The cart's frame stands on a pedestal: an inverted steel channel, 364 mm long, on a flat steel base plate. Open at both ends, the channel could fold sideways when someone pushes the cart. Design the piece that closes each end.

- Inside, the channel is 222 mm wide and 137 mm high from base plate to ceiling. Its upper corners have an inner radius of 3 mm.
- The piece must stay within the channel's length, and join both walls, the ceiling and the base plate. Under the channel the base plate has a window, 209 mm wide, which stops 15 mm short of each end of the channel.
- Worst case is a 150 N sideways push on the cart, shared by two ends.

Channel and plate are mild steel, and the pedestal is coated as one after assembly. It stands indoors under a cover. We need 200 a year.

Two ends share 150 N, so each carries 75 N of shear. Across the hole, the section is (221 - 60) x 3 = 483 mm², which gives under 0.2 MPa. Strength does not set the thickness. I use 3 mm S235 because it welds readily to mild steel neighbours.

The piece is a flat laser-cut plate, 221 x 136.5 mm, that closes the channel and is welded in. Being flat, it needs no bending. Its stiffness in its own plane stops the channel from folding. Its outer face sits 4.5 mm inside the channel's end, which leaves a ledge for the weld and keeps its foot clear of the base plate's window.

At the channel's full 222 x 137 mm the plate would have no play, and a folded channel that comes out a few tenths small wouldn't take it. Its smaller size leaves 0.5 mm at each wall and at the ceiling, which the fillet welds bridge.

Both upper corners are cut off by 8 x 8 mm. Even with that play, a square corner would foul the channel's 3 mm inner radius and keep the plate from going in. A 60 mm hole sits in the middle. The plate is symmetrical, so one piece serves both ends either way round.

The model, in build123d:

```python
"""Pedestal end, drawn lying flat: y runs up from the base plate, z through the thickness."""

import math
from build123d import *

BASE_Z = 140
PLATE_T = 10
PEDESTAL_W = 228
PEDESTAL_T = 3
FLOOR_Z = 290
END_PLAY = 0.5  # at each wall and at the ceiling; the welds bridge it
UP = (0, 0, 1)
CUT = Mode.SUBTRACT


def outline(corners):
    """A closed outline from (u, v) or (u, v, radius) corners."""
    points, bends = [Vector(*c[:2]) for c in corners], []
    for k, point in enumerate(points):
        r = corners[k][2] if len(corners[k]) > 2 else 0
        a, b = (points[k - 1] - point).normalized(), (points[(k + 1) % len(points)] - point).normalized()
        half = math.radians(a.get_angle(b)) / 2
        bends.append([point + a * (r / math.tan(half)), point + (a + b).normalized() * (r / math.sin(half) - r), point + b * (r / math.tan(half))] if r else [point])
    edges = []
    for bend, following in zip(bends, bends[1:] + bends[:1]):
        if len(bend) > 1:
            edges.append(Edge.make_three_point_arc(*bend))
        edges.append(Edge.make_line(bend[-1], following[0]))
    face = Face(Wire(edges))
    return face if face.normal_at().Z > 0 else -face


def rod(d, at, along, length, mode=Mode.ADD):
    add(Solid.make_cylinder(d / 2, length, Plane(at, z_dir=along)), mode=mode)


x, h = PEDESTAL_W / 2 - PEDESTAL_T - END_PLAY, FLOOR_Z - PEDESTAL_T - BASE_Z - PLATE_T - END_PLAY
with BuildPart() as p:
    extrude(outline([(-x, 0), (x, 0), (x, h - 8), (x - 8, h), (8 - x, h), (-x, h - 8)]), PEDESTAL_T)
    rod(60, (0, h / 2, 0), UP, PEDESTAL_T, CUT)

result = p.part
```
